- This lever turns the push of an axle link into torque in an anti-sway bar. Datum: the bar's axis and the arm's inner face; x runs along the arm, z outward, and up is -y.
- Bar: external spline, 51 teeth, module 0.6, 25° flanks, 31.2 mm over the tips. It ends at z = 18.4 mm.
- A collar 50 mm across flats bears on the inner face. A 33 mm washer, pulled inward by a 17 kN screw, bears on the outer face and must clear the bar's end.
- Link: its ball's centre is at x = 305, z = 57 mm. An M12 bolt holds it, with 18 mm from the ball's centre to the arm's face. The bolt may lean 10°.
- Load: 5 kN up or down at the ball, 1,540 N m at the spline, reversing. The spline must have no play in use.
- Mud and road salt; about 2.5 kg at most.
- Yearly need: 1,000.

The washer must clear a bar that ends at 18.4 mm, so I take 20 mm S355 plate, which leaves 1.6 mm. Bending just ahead of the spline, where the arm is 49 mm deep, is about 185 MPa against 345. Toward the link the moment falls, and the arm tapers to a 13 mm radius.

A flat arm would hold the ball at z = 38 mm. A 10° outward bend, 196 mm from the bar, brings it to 57 mm.

The spline is broached through the plate. A 1.5 mm slit runs from it out through the heel, and an M10 bolt 22 mm behind the axis closes it. That bolt seats on a 22 mm spot face, passes the upper jaw in a 10.5 mm hole and screws into the lower jaw. Only 1 mm of metal is left between its hole and the spline. A 5.5 mm cross hole drains the slit. Powder coat keeps off the spline and clamped faces.

The part in FreeCAD (millimetres):

```python
"""Left arm."""

from math import acos, atan2, cos, degrees, hypot, pi, radians, sin, tan

import FreeCAD as App
import Part
from FreeCAD import Vector

LEFT = -1
EDGE = 0.5  # the spline's lead-in at the inner face
ARM_T, TIP_R, ARM_CORNER = 20, 13, 2
ARM_TOP, ARM_BOTTOM = 28, -24  # edges at the knee
ARM_HEEL = [(-30, 25), (-32, -3), (-29, -23)]  # rear end, top to bottom; it is filled out to seat the pinch bolt
KNEE, TIP_LEG = 196, 110  # straight lengths before and after the knee
KNEE_ANGLE, KNEE_R = 10, 25  # the tips bend outward
LINK_HOLE = 12.2
SLIT = 1.5  # from the spline out through the heel
PINCH = 10
PINCH_HOLE = 10.5
PINCH_AT = 22
PINCH_SEAT, SPOT_D, PINCH_CLEAR = 24, 22, 28  # spot face's height and size, and the depth from it to the tapped jaw
VENT_D = 5.5  # drains the slit and the pinch bolt's hole
MODULE, TEETH, FLANK = 0.6, 51, 25  # involute spline with stub teeth
SPLINE_D, SPLINE_ROOT = MODULE * (TEETH + 1), MODULE * (TEETH - 2.5)
SPLINE_MINOR, SPLINE_MAJOR, SPLINE_PLAY = SPLINE_ROOT + 0.4, SPLINE_D + 0.3, 0.04  # in the arm, until the pinch bolt is tightened


def polar(r, angle):
    return Vector(r * cos(radians(angle)), r * sin(radians(angle)), 0)


def lobe(r, corners, apex):
    """A round end of radius r about the origin, through the apex, with tangents to the corners (counter-clockwise)."""
    first, last = [polar(r, degrees(atan2(y, x) + way * acos(r / hypot(x, y)))) for (x, y), way in ((corners[0], -1), (corners[-1], 1))]
    outline = Part.makePolygon([first, *[Vector(x, y, 0) for x, y in corners], last]).Edges
    outline.append(Part.Arc(last, apex, first).toShape())
    return Part.Face(Part.Wire(outline))


def spline_flanks(minor, major, play=0):
    """Each involute flank of the shaft's teeth as three points, counter-clockwise round the spline."""
    pitch_r = MODULE * TEETH / 2

    def half_tooth(r):
        here, flank = acos(pitch_r * cos(radians(FLANK)) / r), radians(FLANK)
        return degrees(pi / 2 / TEETH + play / 2 / pitch_r + tan(flank) - flank - tan(here) + here)

    radii = (minor / 2, (minor + major) / 4, major / 2)
    return [[polar(r, 360 * k / TEETH + way * half_tooth(r)) for r in radii[::-way]] for k in range(TEETH) for way in (-1, 1)]


def spline(flanks):
    section = []
    for flank, following in zip(flanks, flanks[1:] + flanks[:1]):
        section.append(Part.Arc(*flank).toShape())
        section.append(Part.LineSegment(flank[-1], following[0]).toShape())
    return Part.Face(Part.Wire(section))


side = LEFT
up = Vector(0, 0, ARM_T)

# The arm from the heel to the knee. The left arm is the right one's mirror image.
corners = [Vector(x, side * y, 0) for x, y in [(KNEE, ARM_BOTTOM), (KNEE, ARM_TOP), *ARM_HEEL]]
root = Part.Face(Part.makePolygon(corners + corners[:1])).extrude(up)
heel_edges = [e for e in root.Edges if e.BoundBox.ZLength > ARM_T / 2 and e.CenterOfMass.x < 0]
root = root.makeFillet(ARM_CORNER, heel_edges)
root = root.cut(spline(spline_flanks(SPLINE_MINOR, SPLINE_MAJOR, SPLINE_PLAY)).extrude(up))
root = root.cut(Part.makeBox(2 * PINCH_AT, SLIT, ARM_T, Vector(-2 * PINCH_AT, -SLIT / 2, 0)))
root = root.cut(Part.makeCylinder(VENT_D / 2, ARM_T, Vector(-PINCH_AT, 0, 0)))

low, high = sorted(side * y for y in (ARM_BOTTOM, ARM_TOP))
knee = Part.Face(
    Part.makePolygon(
        [
            Vector(KNEE, low, 0),
            Vector(KNEE, high, 0),
            Vector(KNEE, high, ARM_T),
            Vector(KNEE, low, ARM_T),
            Vector(KNEE, low, 0),
        ]
    )
).revolve(Vector(KNEE, 0, ARM_T + KNEE_R), Vector(0, -1, 0), KNEE_ANGLE)

# The arm beyond the knee, about the link hole
ARM_TIP = App.Placement(
    Vector(KNEE, 0, ARM_T + KNEE_R), App.Rotation(Vector(0, 1, 0), -KNEE_ANGLE)
) * App.Placement(Vector(TIP_LEG, 0, -ARM_T - KNEE_R), App.Rotation())  # link hole, on the inner face
tip = lobe(TIP_R, [(-TIP_LEG, high), (-TIP_LEG, low)], Vector(TIP_R, 0, 0)).extrude(up)
tip = tip.cut(Part.makeCylinder(LINK_HOLE / 2, ARM_T))
tip.Placement = ARM_TIP

arm = root.fuse(knee).fuse(tip).removeSplitter()
arm = arm.cut(Part.makeCone(SPLINE_MINOR / 2 + EDGE, SPLINE_MINOR / 2 - EDGE, 2 * EDGE))  # lead-in

# The spot face on the arm's heel
pinch_seat = Vector(-PINCH_AT, side * PINCH_SEAT, ARM_T / 2)
outward, inward = Vector(0, side, 0), Vector(0, -side, 0)
arm = arm.cut(Part.makeCylinder(SPOT_D / 2, PINCH_SEAT, pinch_seat, outward))
arm = arm.cut(Part.makeCylinder(PINCH_HOLE / 2, PINCH_CLEAR, pinch_seat, inward))
arm = arm.cut(Part.makeCylinder(PINCH / 2, PINCH_SEAT - ARM_BOTTOM, pinch_seat, inward))  # tapped

result = arm.removeSplitter()
Part.show(result)
```
